A hollow pivot is needed for the cable side of two joints in a small robot arm, 2,400 a year. It fits from outside into a cheek 9 mm thick with a 56 mm bore and a flat land 76.6 mm across at its narrowest, and carries the inner ring of a 50 × 65 × 7 mm bearing that lies 11 to 18 mm inward of that land, with a 0.5 mm shim on the bearing's outward side. The bearing sees up to 1.45 kN radially, a cable bundle in a guard swings through the middle and wants at least 40 mm clear, and the pivot must go in after the bearing is already pressed into the moving link, with no force across the balls.

The bearing must slip on by hand, so the journal is 49.99 mm, 0.01 under the ring's bore. It is 7.5 mm long, for the bearing and its shim, and a 54 mm shoulder behind it nips the shim.

The 43 mm bore leaves a 3.5 mm wall at the journal. Steel C45 carries that easily: 1,450 N at about 5 mm from the pilot bends a 50/43 mm tube to roughly 1.3 MPa. The bore opens to 48 mm through the flange, which gives the cables more room where they turn away.

A 55.96 mm pilot centres the plate in the cheek, and a 76 × 4 mm flange takes five M4 screws on a 66 mm circle. Every main surface is round, so it is turned from bar, drilled on the mill and blackened.

CAD program (build123d, mm):

```python
"""Arm plate."""

import math
from collections import namedtuple
from build123d import *

FIT = 0.04  # off the diameter of a pilot
PUSH_FIT = 0.01  # g5 on the journals that pin a joint: they go into their inner rings by hand, and no press force crosses the balls
LEAD, SHORT_LEAD = 0.5, 0.3  # lead-in chamfers
PITCH = {2: 0.4, 2.5: 0.45, 3: 0.5, 4: 0.7, 5: 0.8, 6: 1, 8: 1.25, 10: 1.5}
CLEAR = {2: 2.4, 2.5: 2.9, 3: 3.4, 4: 4.5, 5: 5.5, 6: 6.6, 8: 9}
Side = namedtuple("Side", "name plane way")
TOP = Side("top", Plane.XY, 1)
CENTRE = (0, 0)
CUT = Mode.SUBTRACT
Flat = namedtuple("Flat", "name side level shape height", defaults=[4])
Contour = namedtuple("Contour", "name side level shape height")
Bore = namedtuple("Bore", "name side level at d depth fit lead", defaults=[False, LEAD])
SealLead = namedtuple("SealLead", "name side level at d depth angle", defaults=[30])  # the cone by which an O-ring enters a bore
Holes = namedtuple("Holes", "name side level points d depth kind through", defaults=["drill", False])
Turned = namedtuple("Turned", "start outside inside grooves cuts bore_grooves lead", defaults=[(), (), (), (), LEAD])


def plane_at(side, level, at=CENTRE, turn=0):
    """The plane at a level of a side, its z pointing outward."""
    p, a = side.plane, math.radians(turn)
    origin = p.origin + p.x_dir * at[0] + p.y_dir * at[1] + p.z_dir * (side.way * level)
    return Plane(origin, p.x_dir * math.cos(a) + p.y_dir * math.sin(a), p.z_dir * side.way)


def polar(r, angle, at=CENTRE):
    return at[0] + r * math.cos(math.radians(angle)), at[1] + r * math.sin(math.radians(angle))


def bearing_to(a, b):
    return math.degrees(math.atan2(b[1] - a[1], b[0] - a[0]))


def bolt_circle(pcd, count, start=0, at=CENTRE):
    return [polar(pcd / 2, start + 360 * k / count, at) for k in range(count)]


def disc(d, at=CENTRE):
    return [(*at, d / 2)]


def arcs(shape, inset=0):
    """Centre, signed radius, first normal and sweep of each arc of a shape that is shrunk by inset."""
    if len(shape) == 1:
        return [(shape[0][:2], shape[0][2] - inset, 0, 360)]
    normals = [bearing_to(a, b) - math.degrees(math.acos((a[2] - b[2]) / math.dist(a[:2], b[:2])))
               for a, b in zip(shape, shape[1:] + shape[:1])]
    result = []
    for (u, v, r), first, last in zip(shape, normals[-1:] + normals, normals):
        sweep = (last - first) % 360 if r > 0 else -((first - last) % 360)
        radius = max(r - inset, 0.4) if r > 0 else min(r - inset, -0.4)
        shift = (r - inset - radius) / math.cos(math.radians(sweep / 2))
        result.append((polar(shift, first + sweep / 2, (u, v)), radius, first, sweep))
    return result


def section(side, level, shape, inset=0):
    """The sketch of a shape at a level."""
    runs = [[polar(r, first + sweep * k / 2, at) for k in range(3)] for at, r, first, sweep in arcs(shape, inset)]
    if len(shape) == 1:
        edges = [Edge.make_circle(shape[0][2] - inset, Plane((*shape[0][:2], 0)))]
    else:
        edges = [edge for run, following in zip(runs, runs[1:] + runs[:1])
                 for edge in (Edge.make_three_point_arc(*run), Edge.make_line(run[2], following[0]))]
    return Face(Wire(edges)).moved(side.plane.offset(side.way * level).location)


def prism(side, shape, low, high, inset=0, mode=Mode.ADD):
    extrude(section(side, low, shape, inset), amount=high - low, dir=side.plane.z_dir * side.way, mode=mode)


def spun(points, side=TOP, at=CENTRE, mode=Mode.ADD):
    """A revolve of (radius, level) points."""
    plane = plane_at(side, 0, at)
    profile = Face(Wire.make_polygon([plane.origin + plane.x_dir * r + plane.z_dir * z for r, z in points]))
    revolve(profile, axis=Axis(plane.origin, plane.z_dir), mode=mode)


def sleeve(outer, inner, low, high, mode=Mode.ADD):
    spun([(inner / 2, low), (outer / 2, low), (outer / 2, high), (inner / 2, high)], mode=mode)


def tap_drill(d):
    return 6.8 if d == 8 else round(d - PITCH[d], 2)


def drill_depth(holes):
    """How deep the drill's full diameter goes."""
    if holes.kind == "tap":
        return holes.depth + (0.5 if holes.through else 2.5 * PITCH[holes.d])
    return holes.depth + (0.5 if holes.through else 1 if holes.kind == "ream" else 0)


def hole_profile(cut):
    r = cut.d / 2
    if isinstance(cut, Bore):
        mouth = [(r + cut.lead, 0), (r, -cut.lead)] if cut.fit else [(r, 0)]
        return [(0, 0), *mouth, (r, -cut.depth), (0, -cut.depth)]
    if isinstance(cut, SealLead):
        return [(0, 0), (r + cut.depth * math.tan(math.radians(cut.angle)), 0), (r, -cut.depth), (0, -cut.depth)]
    if cut.kind == "sink":
        return [(0, 0), (r, 0), (0, -r)]
    if cut.through or cut.kind == "flat":
        return [(0, 0), (r, 0), (r, -cut.depth), (0, -cut.depth)]
    core, deep = {"tap": tap_drill, "ream": lambda d: d - 0.2, "drill": float}[cut.kind](cut.d) / 2, drill_depth(cut)
    step = [(core, -cut.depth), (core, -deep)] if core < r else []
    return [(0, 0), (r, 0), (r, -cut.depth), *step, (0, -deep - core * math.tan(math.radians(20)))]


def machine(cuts):
    """Cuts the machined features: flats and contours one by one, then all bores and holes."""
    holes = []
    for cut in cuts:
        if isinstance(cut, Flat):
            prism(cut.side, cut.shape, cut.level, cut.level + cut.height, mode=CUT)
        elif isinstance(cut, Contour):
            waste = section(cut.side, cut.level, disc(400)) - section(cut.side, cut.level, cut.shape)
            extrude(waste, amount=cut.height, dir=cut.side.plane.z_dir * cut.side.way, mode=CUT)
        else:
            hole = Solid.revolve(Face(Wire.make_polygon([(r, 0, z) for r, z in hole_profile(cut)])), 360, Axis.Z)
            points = cut.points if isinstance(cut, Holes) else [cut.at]
            holes += [hole.moved(plane_at(cut.side, cut.level, p).location) for p in points]
    if holes:
        add(holes, mode=CUT)


def turned_profile(piece):
    """The (radius, level) outline of a turned piece, its outer corners chamfered."""
    def stairs(steps):
        starts = [piece.start] + [end for _, end in steps]
        return [(d / 2, z) for (d, end), start in zip(steps, starts) for z in (start, end)]

    corners = stairs(piece.outside) + stairs(piece.inside or [(0, piece.outside[-1][1])])[::-1]
    points = []
    for a, b, c in zip(corners[-1:] + corners, corners, corners[1:] + corners[:1]):
        shortest = min(math.dist(a, b), math.dist(b, c))
        outer = (b[0] - a[0]) * (c[1] - b[1]) > (b[1] - a[1]) * (c[0] - b[0])
        if outer and shortest < 0.35:  # a step too low for a shoulder becomes a cone
            points.append(polar(0.8, bearing_to(b, max(a, c, key=lambda p: math.dist(p, b))), b))
        elif outer and b[0] and shortest > 0.85:
            size = piece.lead if shortest > 2.4 else SHORT_LEAD
            points += [polar(size, bearing_to(b, a), b), polar(size, bearing_to(b, c), b)]
        else:
            points.append(b)
    return [(round(r, 3), round(z, 3)) for r, z in points]


Bearing = namedtuple("Bearing", "bore od width")
SUPPORT_BEARING = Bearing(50, 65, 7)
SHIM_T = 0.5
ARM_PLATE_PILOT, ARM_PLATE_D, ARM_PLATE_SCREWS = 56, 76, bolt_circle(66, 5)
ARM_PLATE = Turned(-18, [(SUPPORT_BEARING.bore - PUSH_FIT, SHIM_T - 11), (54, -9.5), (ARM_PLATE_PILOT - FIT, 0), (ARM_PLATE_D, 4)], [(43, 0), (48, 4)],
                   cuts=[Holes("screws", TOP, 4, ARM_PLATE_SCREWS, CLEAR[4], 4, through=True)])
piece = ARM_PLATE

with BuildPart() as part:
    spun(turned_profile(piece))
    for d, low, high in piece.grooves:
        sleeve(d + 6, d, low, high, mode=CUT)
    for d, low, high in piece.bore_grooves:
        prism(TOP, disc(d), low, high, mode=CUT)
    machine(piece.cuts)

result = part.part
```
